A robot's upper arm is a fork that swings on the shoulder between its cheeks. One cheek is held by a reducer with its own bearing. This piece supports the other one on a 6818 ball bearing, 90 × 115 × 13 mm, whose outer ring is fixed in the shoulder. Distances are from the fork's middle plane. The bearing lies from 48.5 to 61.5 mm. The cheek is 7 mm thick, from 64 to 71 mm, with a 93 mm bore and a flat seat 111 mm across outside. Six M4 threads go through it on a 102 mm circle, at 30°, 90° and so on from the arm's length. A fixed motor and its leads pass through the centre and need 81 mm clear. Nothing may stand beyond 82 mm. The radial load peaks near 1 kN. The reducer already locates the axis, so the second support must not fight it. 50 a year.

Two bearings on one axis bind if the casting's bores are slightly out of line, so this support has to find its own centre. Its 92.7 mm pilot has 0.3 mm of play in the cheek. It settles on the bearing first, and only then are the screws tightened.

Six M4 screws at about 3 kN each, with friction of 0.15, hold 2.7 kN against the 1 kN load.

It is turned from thick 6061 tube. The 83 mm bore clears motor and leads and leaves a 3.5 mm wall under the journal. At a 16 mm lever, 1 kN puts less than 1 MPa of bending and about 2 MPa of shear into that wall.

The journal is 0.03 mm under 90 mm, so the inner ring slides, and a shoulder stands 0.5 mm off it. Heat can then lengthen the parts without loading the balls. The aluminium journal outgrows the steel ring by about 0.001 mm per degree, so it slides for 30 °C of warming at most; beyond that the bearing's own axial play has to take the rest.

The 110 mm flange is 5 mm thick and ends at 76 mm. Two M4 threads in it jack the piece out.

CAD program (build123d, mm):

```python
"""J2 trunnion."""

import math
from typing import NamedTuple
from build123d import *

lead = 0.5
head_half = 61.5
j2_bearing = (90, 115, 13)
j2_pilot = 93
j2_seat_z = 71
j3_seat_z = 52.5
j3_bearing = (55, 72, 9)
elbow_half = 40.5
j5_seat_z = 30
j5_bearing = (40, 52, 7)
fork_cap_pcd = 62
j5_anchor_angle = 23
hub_half = 21.5


class Reducer(NamedTuple):
    """Strain wave unit with a crossed roller bearing: the flange carries the flexspline, the ring is the circular spline."""

    size: int
    flange_d: float
    flange_t: float
    flange_pcd: float
    ring_d: float
    ring_t: float
    ring_pcd: float
    screw: int
    flange_screws: int
    ring_screws: int
    boss_d: float
    shaft_d: float
    bore: float
    o_ring: float


size25 = Reducer(25, 110, 20, 102, 85, 17, 77, 4, 12, 16, 60, 38, 29, 64)
size20 = Reducer(20, 90, 17, 84, 70, 17, 62, 3, 12, 16, 50, 30, 21, 50)
size14 = Reducer(14, 70, 14, 64, 54, 14, 44, 3, 8, 8, 36, 20, 14, 33)
CLEAR = {3: 3.4, 4: 4.5, 5: 5.5, 6: 6.6, 8: 9}
k6 = 0.01
g6 = 0.03
end_play = 0.5
trunnion_play = 0.3
BASE = (Align.CENTER, Align.CENTER, Align.MIN)
CUT = Mode.SUBTRACT
CENTRE = [(0, 0)]


def polar(r, angle, at=(0, 0)):
    return (at[0] + r * math.cos(math.radians(angle)), at[1] + r * math.sin(math.radians(angle)))


def bolt_circle(d, count, start=0.0, at=(0, 0)):
    return [polar(d / 2, start + 360 * k / count, at) for k in range(count)]


def on_circle(d, angles, at=(0, 0)):
    return [polar(d / 2, a, at) for a in angles]


def places(at, z, on=Plane.XY):
    return Locations(*[on.location * Pos(x, y, z) for x, y in at])


def boss(d, z0, z1, at=CENTRE, on=Plane.XY, mode=Mode.ADD):
    with places(at, min(z0, z1), on):
        Cylinder(d / 2, abs(z1 - z0), align=BASE, mode=mode)


def bore(d, z0, z1, at=CENTRE, on=Plane.XY):
    boss(d, z0, z1, at, on, CUT)


def lathe(profile, axis=Axis.Z, mode=Mode.ADD):
    """Revolves (diameter, place along the axis) points."""
    points = [(d / 2, 0, z) if axis == Axis.Z else (z, d / 2, 0) for d, z in profile]
    revolve(Face(Wire.make_polygon(points)), axis, mode=mode)


j2_bearing_z = head_half - j2_bearing[2]


def trunnion_holes(r):
    return bolt_circle(r.flange_pcd, 4, 45) if r is size14 else bolt_circle(r.flange_pcd, 6, 30)


def pilot_d(bearing):
    """Of the bore in a cheek that takes a trunnion."""
    return j2_pilot if bearing is j2_bearing else bearing[1] + 2


trunnion_t = 5


def trunnion_profile(r, bearing, seat_z, bearing_z):
    """A hollow flanged stub that carries the inner link's second bearing and lets the harness through.

    It has play in its cheek, and centres itself on the bearing before its screws are tightened. One ring of each bearing slides:
    the inner one at J2, the outer one at J3 and J5..
    """
    d, pilot, top, slides = bearing[0], pilot_d(bearing) - trunnion_play, seat_z + trunnion_t, bearing is j2_bearing
    journal, shoulder = d - g6 if slides else d + k6, bearing_z + bearing[2] + end_play * slides
    inside, collar = d - 7, d + 0.25 * (bearing[1] - d) - 0.25
    neck = [
        (collar, shoulder), (collar, shoulder + 1.5), (pilot - 2 * lead, shoulder + 1.5), (pilot, shoulder + 1.5 + lead),
    ] if pilot > collar + 2 else [(pilot - 2 * lead, shoulder), (pilot, shoulder + lead)]
    return [
        (inside + 2, bearing_z), (d - 2 * lead, bearing_z), (journal, bearing_z + lead), (journal, shoulder), *neck, (pilot, seat_z), (r.flange_d, seat_z),
        (r.flange_d, top), (inside + 3, top), (inside, top - 1.5), (inside, bearing_z + 1),
    ]


j3_bearing_z, j5_bearing_z = elbow_half - j3_bearing[2], hub_half - j5_bearing[2]
trunnions = {"j2": (size25, j2_bearing, j2_seat_z, j2_bearing_z), "j3": (size20, j3_bearing, j3_seat_z, j3_bearing_z), "j5": (size14, j5_bearing, j5_seat_z, j5_bearing_z)}
fork_cap_points, j5_anchor_points = bolt_circle(fork_cap_pcd, 2, 90), on_circle(fork_cap_pcd, (180 - j5_anchor_angle, 180 + j5_anchor_angle))


def puller_holes(r):
    """Two threads that jack a trunnion out; at J5 they hold the cap, and two more the anchor."""
    return fork_cap_points + j5_anchor_points if r is size14 else bolt_circle(r.flange_pcd, 2)


joint = "j2"

r, _, seat_z, _ = trunnions[joint]
with BuildPart() as part:
    lathe(trunnion_profile(*trunnions[joint]))
    bore(CLEAR[r.screw], seat_z, seat_z + trunnion_t, trunnion_holes(r))
    bore(r.screw, seat_z, seat_z + trunnion_t, puller_holes(r))

result = part.part
```
